A 10 kV transformer winding has taps for adjusting its voltage. At some of them, two neighbouring coils must be joined to each other and to a threaded terminal above. Measure from the point on the winding's outer face under the terminal's axis.

- Terminal: a brass insert 22.2 mm across; its flat underside is 32 mm above the winding.
- The two coils' facing edges lie 17.5 and 23.5 mm along the winding. The end turn at each edge is copper strip 5 mm wide. Touch those two turns only, as the next ones are at another voltage.
- Current: 27 A continuously, and about 460 A for 2 s in a short circuit.
- Both joints must withstand 140 °C for the life of the coil, since they can't be reached again.
- Everything is then cast in epoxy under vacuum.
- 2,700 a year.

One piece of flat copper wire, 7.94 x 2, makes all three connections. It is cut and bent into a Z, and brazed at both ends because the joints are buried in resin.

The head lies flat under the insert. The wire then drops beside the insert's axis to the winding, where a 14 mm foot bridges the 6 mm gap between the coils and laps each end turn by 4. The turns are 5 wide, so the foot stays 1 mm short of each one's far edge and doesn't touch the next turn.

The section is 15.9 mm², so 27 A is 1.7 A/mm². The short circuit's 460 A is 29 A/mm², which warms the copper by only about 12 K in 2 s. Each lap has 4 x 7.94 = 32 mm² of contact, twice the wire's own section.

The bends have an inside radius of 2.5, gentle enough for soft copper 2 mm thick.

CAD program (FreeCAD, mm):

```python
"""Tap tail."""

import math
import FreeCAD as App
import Part
from FreeCAD import Vector

INCH = 25.4
HV_OUTSIDE = (220, 330, 130)
PANEL_Y = 360
HV_COVER = 10
MIDDLE_GAP = 24
TAP_COIL_H = 23
TAP_COIL_GAP = 6
SECTION_H = 130
SECTION_GAP = 20
TAP_COIL_FROM = [MIDDLE_GAP / 2 + k * (TAP_COIL_H + TAP_COIL_GAP) for k in (0, 1)]
SECTION_FROM = [TAP_COIL_FROM[-1] + TAP_COIL_H + TAP_COIL_GAP + k * (SECTION_H + SECTION_GAP) for k in (0, 1)]
WINDING_Y, WINDING_END = HV_OUTSIDE[1] - HV_COVER, SECTION_FROM[-1] + SECTION_H
TERMINAL_SPAN = 580
TAP_STEP = 35
TERMINAL_BOSS, TAP_BOSS = (45, 35, 38), (38, 30, 18)  # root, tip, height
INSERT_PROUD = 2
TERMINAL_INSERT, TAP_INSERT = (INCH, 40, 12, 24), (0.875 * INCH, 28, 10, 16)  # across, long, thread, its depth
TERMINAL_Y = PANEL_Y + TERMINAL_BOSS[2] + INSERT_PROUD
TAP_Y = PANEL_Y + TAP_BOSS[2] + INSERT_PROUD
TAIL_W, TAIL_T, TAIL_R, TAIL_HEAD = 5 * INCH / 16, 2, 3.5, 14  # flat copper wire, lapped and brazed
END_LAP, FOOT_SPARE = 4, 5  # a foot laps the end turn and no other; the rest of it lies over the gap beside the coil
CRANK_LEAN, CRANK_LIFT = 16, 15  # tails that pass over other turns
TAIL_TOP, LINE_RISE, TAP_RISE = TAIL_HEAD / 2, TERMINAL_Y - TERMINAL_INSERT[1] - WINDING_Y, TAP_Y - TAP_INSERT[1] - WINDING_Y
END_FOOT = END_LAP + FOOT_SPARE
JOINT_FOOT = TAP_COIL_GAP + 2 * END_LAP
TAILS = {"Line tail": (LINE_RISE, WINDING_END - END_LAP - TERMINAL_SPAN / 2, END_FOOT, 0),
         "Tap tail": (TAP_RISE, TAP_COIL_FROM[0] + TAP_COIL_H - END_LAP - TAP_STEP / 2, JOINT_FOOT, 0),
         "Short cranked tail": (TAP_RISE, 1.5 * TAP_STEP + MIDDLE_GAP / 2 - FOOT_SPARE, END_FOOT, CRANK_LEAN),
         "Cranked tail": (TAP_RISE, 2.5 * TAP_STEP - MIDDLE_GAP / 2 - END_LAP, END_FOOT, CRANK_LEAN),
         "Long cranked tail": (TAP_RISE, 1.5 * TAP_STEP + TAP_COIL_FROM[1] + TAP_COIL_H - END_LAP, JOINT_FOOT, CRANK_LEAN)}


def tail_path(kind):
    """The middle line (y, z) of a strip whose head lies under its insert and whose foot lies on z = 0; on a long way there it runs clear over the turns."""
    rise, start, foot, lean = TAILS[kind]
    heel, toe = (along / math.cos(math.radians(lean)) for along in (start, start + foot))
    drop, top = heel - TAIL_R, rise - TAIL_T / 2
    way = [(TAIL_TOP, top), (TAIL_TOP, CRANK_LIFT), (drop, CRANK_LIFT)] if drop > TAIL_HEAD else [(drop, top)]
    return [(-TAIL_TOP, top), *way, (drop, TAIL_T / 2), (toe, TAIL_T / 2)]


def bend(shape, corners, radius):
    """Round the edges across the strip at these corners (y, z)."""
    places = [Vector(0, y, z) for y, z in corners]
    edges = [e for e in shape.Edges if any(e.CenterOfMass.distanceToPoint(p) < 1e-3 for p in places)]
    return shape.makeFillet(radius, edges)


points = tail_path("Tap tail")
(head, top), (drop, _), _, (toe, low) = points
half = TAIL_T / 2

# The strip's edge-on outline, with sharp bends
under_head, inner_top = (head, top - half), (drop - half, top - half)
outer_low, under_toe = (drop - half, low - half), (toe, low - half)
over_toe, inner_low = (toe, low + half), (drop + half, low + half)
outer_top, over_head = (drop + half, top + half), (head, top + half)
outline = [under_head, inner_top, outer_low, under_toe, over_toe, inner_low, outer_top, over_head]

profile = Part.makePolygon([Vector(-TAIL_W / 2, y, z) for y, z in outline + outline[:1]])
strip = Part.Face(profile).extrude(Vector(TAIL_W, 0, 0))
strip = bend(strip, [inner_top, inner_low], TAIL_R - half)
strip = bend(strip, [outer_top, outer_low], TAIL_R + half)

result = strip
Part.show(result)
```
